- Holds a touch panel on the back wall of a delivery robot's bin and turns it up by 30°, for users who stand or sit.
- Datum: the wall's outer face, on the centre line; heights from the floor, mm.
- The wall is 3 mm plastic with 3.4 holes at ±66, heights 580 and 640, and a window 122 × 78 centred at 623.
- The panel has a frame 142 × 98 × 3 with 3.4 holes on 132 × 88, and a body 121 × 77 that reaches 18 behind the frame. Its leads go through the wall's window.
- The screen's centre should be 600 to 660 high.
- All must stay inside the robot's outline, a circle of radius 250 whose centre is 180 inside the wall face.
- Someone leans on the outer edge with 100 N downward.
- 200 a year, painted white.

The pod is a hollow wedge with eight screw points on two planes. Printed in nylon powder it needs no mould and no supports inside, and PA12 takes thread-forming screws.

The face is 146 × 102 mm, 2 mm larger than the panel's frame all round. Its top stands 6 mm off the wall at height 674. Tilted by 30°, its lower edge comes 57 mm out, and the panel's corners just stay inside the outline. The screen's centre is at about 630.

The underside runs back to the wall square to the face. Walls are 3 mm, and the back is open, so the panel's body can reach into the wall's window.

Eight bosses, 9 mm thick and 10 long, have 2.3 mm pilot holes. Leaning on the edge tips the pod about its foot at height 553: 100 × 57 / (87 + 27²/87) = 60 N, so 30 N on each upper screw. Their hold in the plastic is to be tested.

The model, in FreeCAD:

```python
"""Touch pod."""

import math
import FreeCAD as App
import Part
from FreeCAD import Vector

PILOT = (2.3, 7.5)
SHELL_T = 3
TOUCH = (122, 78)
TOUCH_RIM = (10, 3)
TOUCH_DEEP = 18
POD_FACE, POD_TOP, POD_TILT, POD_BOSS, POD_SCREWS = (146, 102), (6, 674), 30, (9, 10), (580, 640)  # the pod turns the touch panel up to the user
SIDES = (1, -1)


def four(x, y, at=(0, 0)):
    return [(at[0] + i * x, at[1] + j * y) for i in SIDES for j in SIDES]


def polar(r, angle):
    return r * math.cos(math.radians(angle)), r * math.sin(math.radians(angle))


def cylinders(d, depth, points, plane):
    return [Part.makeCylinder(d / 2, depth, Vector(x, y, -depth)).transformed(plane.toMatrix()) for x, y in points]


TOUCH_HOLES = four((TOUCH[0] + TOUCH_RIM[0]) / 2, (TOUCH[1] + TOUCH_RIM[0]) / 2)
POD_HOLES = [(s * TOUCH_HOLES[0][0], z) for s in SIDES for z in POD_SCREWS]

top = Vector(0, *POD_TOP)
chin = top + Vector(0, *polar(POD_FACE[1], POD_TILT - 90))
POD_PLANE = App.Placement((top + chin) * 0.5, App.Rotation(Vector(1, 0, 0), POD_TILT - 90))
wall = App.Placement(Vector(0, 0, 0), App.Rotation(Vector(1, 0, 0), 90))

points = [Vector(0, 0, top.z), Vector(0, 0, chin.z - chin.y * math.tan(math.radians(POD_TILT))), chin, top]
profile = Part.Face(Part.makePolygon(points + points[:1]))
profile.translate(Vector(-POD_FACE[0] / 2, 0, 0))
pod = profile.extrude(Vector(POD_FACE[0], 0, 0))
back = min(pod.Faces, key=lambda f: f.CenterOfMass.y)
pod = pod.makeThickness([back], -SHELL_T, 1e-4, False, False, 0, 2)

for plane, points in ((POD_PLANE, TOUCH_HOLES), (wall, POD_HOLES)):
    pod = pod.fuse(cylinders(POD_BOSS[0], POD_BOSS[1], points, plane)).removeSplitter()
    pod = pod.cut(cylinders(PILOT[0], PILOT[1], points, plane))

window = Part.makeBox(*TOUCH, TOUCH_DEEP, Vector(-TOUCH[0] / 2, -TOUCH[1] / 2, -TOUCH_DEEP))
window = window.makeFillet(2, [e for e in window.Edges if abs(e.Length - TOUCH_DEEP) < 1e-6])
pod = pod.cut(window.transformed(POD_PLANE.toMatrix()))

# the upper bosses end flush with the wall
behind = Part.makeBox(POD_FACE[0], POD_BOSS[1], POD_TOP[1], Vector(-POD_FACE[0] / 2, -POD_BOSS[1], 0))
pod = pod.cut(behind).removeSplitter()

result = pod
Part.show(result)
```
